One insulator caps each end of the twelve stator teeth in a servo motor and keeps 96 turns of 1.04 mm enamelled wire off the iron. Measured from the motor axis, the tooth is 12 mm wide from radius 37.5 to 57 mm, its tip is 16.6 mm wide and starts at radius 35.4 mm, and a groove 5 mm wide runs down the back of the iron from radius 62.7 mm outward; a housing wall stands at radius 65 mm. A 0.25 mm film lines the slots, flat against the tooth's sides, and stands 3 mm out past the iron at each end. At the rear end the insulator also holds two knurled 1.5 mm terminal pins 60 mm out, 9 mm either side of the tooth's middle, supports a circuit board 14 mm above the iron, and on some teeth has a 16 × 6.5 × 3.5 mm thermal switch under the coil, its leads going outward. Windings reach class H temperatures; 72,000 are needed yearly.

With 72,000 a year and this much detail, it is injection moulded, in PPS-GF40 for heat and stiffness under wire tension. One shape serves both ends of the stator, so one tool is enough.

Two rails 5 mm high, with 2 mm rounded shoulders, carry the wire round the tooth's end. The 7.2 mm channel between them takes the switch, which rests on 1.5 mm ledges and so comes level with the rails. A 9 mm inner guide and a 1.8 mm outer wall hold the coil between them.

The outer wall is cut down to 9 mm beside the pins. Two horns rise to 14 mm for the board, and the slot between them lets the switch leads out. Posts with 1.486 mm holes, 5.5 mm deep, take the pins, whose knurls hold them; 0.014 mm of tightness alone is less than moulding can be trusted to keep.

A lug 2.5 mm long locates the part in the back groove. The mould parts at the iron face, and the walls have draft.

The part in FreeCAD (millimetres):

```python
"""End insulator."""

import math

import FreeCAD as App
import Part
from FreeCAD import Vector

STATOR_BORE_R, TIP_X, YOKE_X, TOOTH_HALF, TIP_HALF = 35.4, 37.5, 57, 6, 8.3
BACK_GROOVE_X = 62.7
BACK_GROOVE_W = 5
CROWN_H, CROWN_R, RAIL_Y, GUIDE_H, LEDGE_H, LEDGE_L = 5, 2, 3.6, 9, 1.5, 4
WALL, POST_H, HORN_H, HORN_Y, INSULATOR_X = (1.8, 27), 9, 14, (2, 6), 64
PIN_X = 60
PIN_Y = 9
PIN_D = 1.5
PIN_IN = 5.5
Z = Vector(0, 0, 1)


def outline(corners, inset=0, z=0):
    """A closed wire through corners (u, v) or (u, v, radius), moved inwards by inset."""
    points = [Vector(c[0], c[1], z) for c in corners]
    count = len(points)
    path = []
    for i, corner in enumerate(corners):
        back = (points[i - 1] - points[i]).normalize()
        ahead = (points[(i + 1) % count] - points[i]).normalize()
        inward = (back + ahead).normalize()
        half = back.getAngle(ahead) / 2
        p = points[i] + inward * (inset / math.sin(half))
        if len(corner) == 3:
            radius = corner[2] - inset
            reach = radius / math.tan(half)
            middle = p + inward * (radius / math.sin(half) - radius)
            path.append((p + back * reach, middle, p + ahead * reach))
        else:
            path.append((p,))
    edges = []
    for i, spots in enumerate(path):
        if len(spots) == 3:
            edges.append(Part.Arc(*spots).toShape())
        edges.append(Part.makeLine(spots[-1], path[(i + 1) % count][0]))
    return Part.Wire(edges)


def rectangle(x, length, width, radius):
    """Corners of a rounded rectangle centred on (x, 0)."""
    u, v = length / 2, width / 2
    return [(x - u, -v, radius), (x + u, -v, radius), (x + u, v, radius), (x - u, v, radius)]


def tapered(corners, height, taper):
    """A solid on the XY plane that narrows by taper degrees a side."""
    inset = abs(height) * math.tan(math.radians(taper))
    return Part.makeLoft([outline(corners), outline(corners, inset, height)], True, True)


def bar(corners, x, length):
    """A solid along X from a profile with corners (y, z)."""
    face = Part.Face(outline(corners))
    face.Placement = App.Placement(Vector(x, 0, 0), App.Rotation(Vector(1, 1, 1), 120))
    return face.extrude(Vector(length, 0, 0))


tip = tapered(rectangle(TIP_X - 3, 6, 2 * TIP_HALF, 0.6), GUIDE_H, 1)
bore_r = STATOR_BORE_R + 0.4
bore = Part.makeCone(bore_r, bore_r + GUIDE_H * math.tan(math.radians(1)), GUIDE_H)
# the seam is turned away from the tip
tip = tip.cut(bore.rotated(Vector(0, 0, 0), Z, 180))

wall = tapered(rectangle(YOKE_X + WALL[0] / 2, WALL[0], WALL[1], 0.6), HORN_H, 1)
# the wall is cut down round the pins and opened for a switch's leads; two horns are left to carry the board
for side in (1, -1):
    gap = [(side * HORN_Y[1], HORN_H), (side * (HORN_Y[1] + 0.2), POST_H, 0.6), (side * WALL[1], POST_H), (side * WALL[1], HORN_H)]
    wall = wall.cut(bar(gap, YOKE_X, WALL[0]))
slot = [(HORN_Y[0] + 0.3, HORN_H), (HORN_Y[0], LEDGE_H), (-HORN_Y[0], LEDGE_H), (-HORN_Y[0] - 0.3, HORN_H)]
wall = wall.cut(bar(slot, YOKE_X, WALL[0]))

parts = [wall]
for side in (1, -1):
    rail = [(side * RAIL_Y, 0), (side * TOOTH_HALF, 0), (side * (TOOTH_HALF - 0.09), CROWN_H, CROWN_R), (side * (RAIL_Y + 0.1), CROWN_H)]
    parts.append(bar(rail, TIP_X - 1, YOKE_X - TIP_X + 2))
for x in (TIP_X - 1 + LEDGE_L / 2, YOKE_X - LEDGE_L, YOKE_X - 1):  # ledges for a switch
    parts.append(Part.makeBox(LEDGE_L, 2 * RAIL_Y + 1, LEDGE_H, Vector(x - LEDGE_L / 2, -RAIL_Y - 0.5, 0)))
flange = [(YOKE_X + 1, 12.5), (62.4, 12.5, 1), (INSULATOR_X, 3)]
parts.append(tapered([(c[0], -c[1], *c[2:]) for c in flange] + flange[::-1], LEDGE_H, 2))
for y in (PIN_Y, -PIN_Y):
    foot = Vector(PIN_X, y, 0)
    # the seam is turned into the wall
    post = Part.makeCone(2.15, 2, POST_H, foot).rotated(foot, Z, 180)
    hole = Part.makeCylinder((PIN_D - 0.014) / 2, PIN_IN, Vector(PIN_X, y, POST_H - PIN_IN))
    parts.append(post.cut(hole))
key = rectangle((BACK_GROOVE_X + INSULATOR_X) / 2, INSULATOR_X - BACK_GROOVE_X - 0.1, BACK_GROOVE_W - 0.2, 0.4)
parts.append(tapered(key, -2.5, 3))

result = tip.multiFuse(parts).removeSplitter()
Part.show(result)
```
